- Fixed arm under a crawler's cross tube. A spring pushes from it against the blasting head, which swings on the tube; the arm must also stop the swing at 4° each way.
- All positions from the tube's axis, y rearward, z away from the wall. The tube is stainless 304, 40 mm outside.
- Two upright plates of the head stand either side of the arm and turn with the head. When it is level, the front one's face is at y −23 and the rear one's at y 21. The spring passes through the rear one, in a 52.5 mm hole centred on the spring's line.
- Spring: 46 mm outside, 30 inside, along y at z −62. Its rear end is at y 59 when it is 65 mm long, which is its length with the head level. It has to be kept from slipping sideways.
- Spring force: 1.8 kN level, 2.5 kN at the rear stop.
- The head's lid passes below: stay above z −102.
- Wet, gritty; 60 a year.

Seat, locating finger and both stops can all be drawn in one side view, so this is one laser-cut plate of 304, 20 mm thick, welded to the tube over about 100° of its underside.

The seat is at y −6, where a 65 mm spring starts. A finger 20 mm high and 14 long stands in the coil. With the plate's 20 mm its section is 28.3 mm across the corners, inside a 30 mm bore.

The front edge is sloped 4°, so the head's front plate lands flat along it. At the rear a toe 10 mm high, sloped the other way, meets the rear plate. The toe ends near z −99.

Under the spring's load the weakest section is at the seat's upper edge, where 14.5 mm of depth remains. The spring's line lies 25 mm below: 2,500 × 25 / (20 × 14.5² / 6) = 89 MPa, well within what 304 bears.

CAD program (FreeCAD, mm):

```python
"""Spring lug."""

import math
import FreeCAD as App
import Part
from FreeCAD import Vector

CROSS_Y, CROSS_Z = 188, 200
CROSS_D = 40
FLOAT = 4
PLATE_Y = 155
PLATE_T = 10
POST_Y = 209
SPRING_Z, SPRING_SEAT, SPRING_LUG_T, SPRING_TOE = 138, -6, 20, -98
HEAD_SPRING = (8, 46, 4, 76)  # wire, outside, active coils, free length; ground and preset, it stays 11 clear of solid at the stop
X = Vector(1, 0, 0)


def pitched(point, angle):
    """A point of the head (y and z from the cross tube) when the head has floated by angle."""
    c, s = math.cos(math.radians(angle)), math.sin(math.radians(angle))
    return point[0] * c - point[1] * s, point[0] * s + point[1] * c


front, rear, axis = PLATE_Y + PLATE_T - CROSS_Y, POST_Y - CROSS_Y, SPRING_Z - CROSS_Z
room, finger = HEAD_SPRING[1] / 2 + 2, 10

points = [(-15, -5), pitched((front, -CROSS_D / 2), FLOAT), pitched((front, SPRING_TOE), FLOAT), pitched((rear, SPRING_TOE), -FLOAT), pitched((rear, SPRING_TOE + 10), -FLOAT),
          (8, axis - room), (SPRING_SEAT, axis - room), (SPRING_SEAT, axis - finger), (8, axis - finger), (8, axis + finger), (SPRING_SEAT, axis + finger),
          (SPRING_SEAT, axis + room), (8, axis + room + 2), (15, -10)]
outline = Part.makePolygon([Vector(-SPRING_LUG_T / 2, y, z) for y, z in points + points[:1]])
lug = Part.Face(outline).extrude(X * SPRING_LUG_T)

# the finger's two tips and the corner above the spring
corners = [Vector(0, 8, z) for z in (axis - finger, axis + finger, axis + room + 2)]
lug = lug.makeFillet(3, [e for e in lug.Edges if any(e.CenterOfMass.distanceToPoint(c) < 0.01 for c in corners)])

lug = lug.cut(Part.makeCylinder(CROSS_D / 2, 2 * SPRING_LUG_T, Vector(-SPRING_LUG_T, 0, 0), X))

result = lug
Part.show(result)
```
